Design the piece that rests on the back of a finger's first bone and passes a motor's push to it, 8 N rated and 11 N at the limit.

It hangs under a flat rail, 10 mm wide and 3 mm thick. Datum: the rail's top face at its swivel screw, finger toward −y, z up. The finger's axis is at z = −22.7. The finger is 19 mm thick and wears a 1 mm foam pad, 30 mm long, centred at y = −23.

The rail ends at y = −39 and has a 2.4 mm hole at y = −34. Its slot is 4.2 mm wide and runs forward to y = −19.1. A 2 mm stop pin in the slot, normally at y = −6.2, must be halted after 2 mm of relative travel forward. The swivel screw's springs and head sit under the rail, up to 9 mm across and down to z = −6.7, and travel with the pin. A strap screw's 6 mm clip turns under the rail at y = −24.5. The strap's legs pass 9 mm either side of centre below z = −5 and close to about 7 mm at the rail's top.

Forty a year, worn on the skin side of a hand device.

The push is spread by the pad, so the seat has to back its whole length: a 10.5 mm radius about the finger's axis, under the pad's full 30 mm. The pressure is then only about 0.03 MPa at 11 N.

The rail is let into a groove 3 mm deep and 10.4 mm wide. A 3.8 mm key left standing in that groove enters the rail's slot and stops the saddle turning about its single screw. The key's back end is at y = −9.2, so the stop pin meets it after 2 mm.

I print the saddle in PA12 powder as a closed shell with 1.2 mm over the seat and under the rail. A solid block would be dead weight on a moving finger. A boss takes the tapping screw at y = −34, and a 7 mm hole clears the clip. A 10 mm bore at the back lets the powder out. The body widens from 13.2 mm at the top to 15.8 mm at the finger, inside the strap's legs.

CAD program (build123d, mm):

```python
"""Saddle. A closed shell whose seat backs the whole pad. Its key locates it in the rail's slot, and stops the slide."""

from math import degrees, radians, sin, tan
from build123d import *

LINK = 33
PIN_D = 2
PILOT = 1.7
PILOT_DEPTH = 7.5
PLAY = 0.2
SWIVEL = (-9.5, 2.5)  # only the first is used here: with SHOE_T and LINK it sets the finger's height
SHOULDER = (4, 6)
SHOE_T = 0.8
STOP_PIN_Y = -6.2
CUFF_SLIDE = 2
RAIL_L = 34
RAIL_W = 10
RAIL_T = 3
RAIL_SLOT_W = SHOULDER[0] + PLAY
RAIL_SLOT = (CUFF_SLIDE - PLAY / 2, -17)  # the centres of its ends
KEY_BACK = STOP_PIN_Y - PIN_D / 2 - CUFF_SLIDE
JACK_Y, SADDLE_SCREW_Y = -24.5, -RAIL_L
SADDLE_BACK, SADDLE_ROWS = -7, [(0, 6.6, -40.2), (-5, 7.7, -41.5), (-15.2, 7.9, -40.5)]  # z, half width, nose
SADDLE_ROOM, SADDLE_WALL = (6.3, -39), 1.2  # half width and nose of the closed hollow over the finger's seat
FINGER_Z = SHOE_T - SWIVEL[0] - LINK
FINGER_R = 9.5
PAD_T = 1
CLIP_D = 6


def corner_arc(before, corner, after, radius):
    """Start, middle and end of the arc that rounds a corner, and the angle that it turns through."""
    back, on = (before - corner).normalized(), (after - corner).normalized()
    half = radians(back.get_angle(on)) / 2
    reach = radius / tan(half)
    return corner + back * reach, corner + (back + on).normalized() * (radius / sin(half) - radius), corner + on * reach, 180 - 2 * degrees(half)


def path_arcs(path):
    """The rounded corners of an open path of (x, y, radius)."""
    points = [Vector(p[:2]) for p in path]
    return [corner_arc(*points[k - 1:k + 2], path[k][2]) for k in range(1, len(path) - 1)]


def rounded(corners):
    """A polygon of (x, y, radius)."""
    arcs = path_arcs([corners[-1], *corners, corners[0]])
    with BuildSketch() as sketch:
        with BuildLine():
            for last, arc in zip(arcs[-1:] + arcs, arcs):
                Line(last[2], arc[0])
                ThreePointArc(*arc[:3])
        make_face()
    return sketch.sketch


def prism(sketch, plane, start, end, mode=Mode.ADD):
    """Extrudes a sketch, laid on a plane, between two heights above that plane."""
    extrude(plane.offset(start) * sketch, amount=end - start, dir=plane.z_dir, mode=mode)


def bore(at, along, diameter, depth, mode=Mode.SUBTRACT):
    with Locations(Plane(at, z_dir=along)):
        Cylinder(diameter / 2, depth, align=(Align.CENTER, Align.CENTER, Align.MIN), mode=mode)


DOWN = (0, 0, -1)
FORWARD = (0, -1, 0)


def slot_between(back, front, width, mode=Mode.ADD):
    """A round-ended strip along y, between the centres of its ends."""
    with Locations((0, (back + front) / 2)):
        SlotCenterToCenter(back - front, width, rotation=90, mode=mode)


def saddle_plan(half, back, nose):
    return rounded([(half, back, 2.5), (-half, back, 2.5), (-half, nose, half - 1), (half, nose, half - 1)])


seat, roof, key = FINGER_R + PAD_T, -RAIL_T - SADDLE_WALL, RAIL_SLOT_W - 2 * PLAY
with BuildPart() as saddle:
    for z, half, nose in SADDLE_ROWS:
        add(Plane.XY.offset(z) * saddle_plan(half, SADDLE_BACK, nose).face())
    loft()
    bore((0, 0, FINGER_Z), FORWARD, 2 * seat, 50)
    with BuildSketch():
        slot_between(0, -RAIL_L, RAIL_W + 2 * PLAY)
        with Locations((0, KEY_BACK)):
            Rectangle(key, KEY_BACK - RAIL_SLOT[1], align=(Align.CENTER, Align.MAX), mode=Mode.SUBTRACT)
        with Locations((0, RAIL_SLOT[1])):
            Circle(key / 2, mode=Mode.SUBTRACT)
    extrude(amount=-RAIL_T, mode=Mode.SUBTRACT)
    with BuildPart(mode=Mode.SUBTRACT):
        prism(saddle_plan(SADDLE_ROOM[0], SADDLE_BACK - SADDLE_WALL, SADDLE_ROOM[1]), Plane.XY, FINGER_Z + seat / 2, roof)
        bore((0, 0, FINGER_Z), FORWARD, 2 * (seat + SADDLE_WALL), 50)
        bore((0, SADDLE_SCREW_Y, 0), DOWN, 5, -FINGER_Z)
    bore((0, JACK_Y, -RAIL_T), DOWN, CLIP_D + 1, SADDLE_WALL)  # room for the clip
    bore((0, KEY_BACK + RAIL_W / 2 + PLAY, 0), DOWN, RAIL_W, 9)  # clears the swivel's springs and lets the powder out
    bore((0, SADDLE_SCREW_Y, -RAIL_T), DOWN, PILOT, PILOT_DEPTH)

result = saddle.part
```
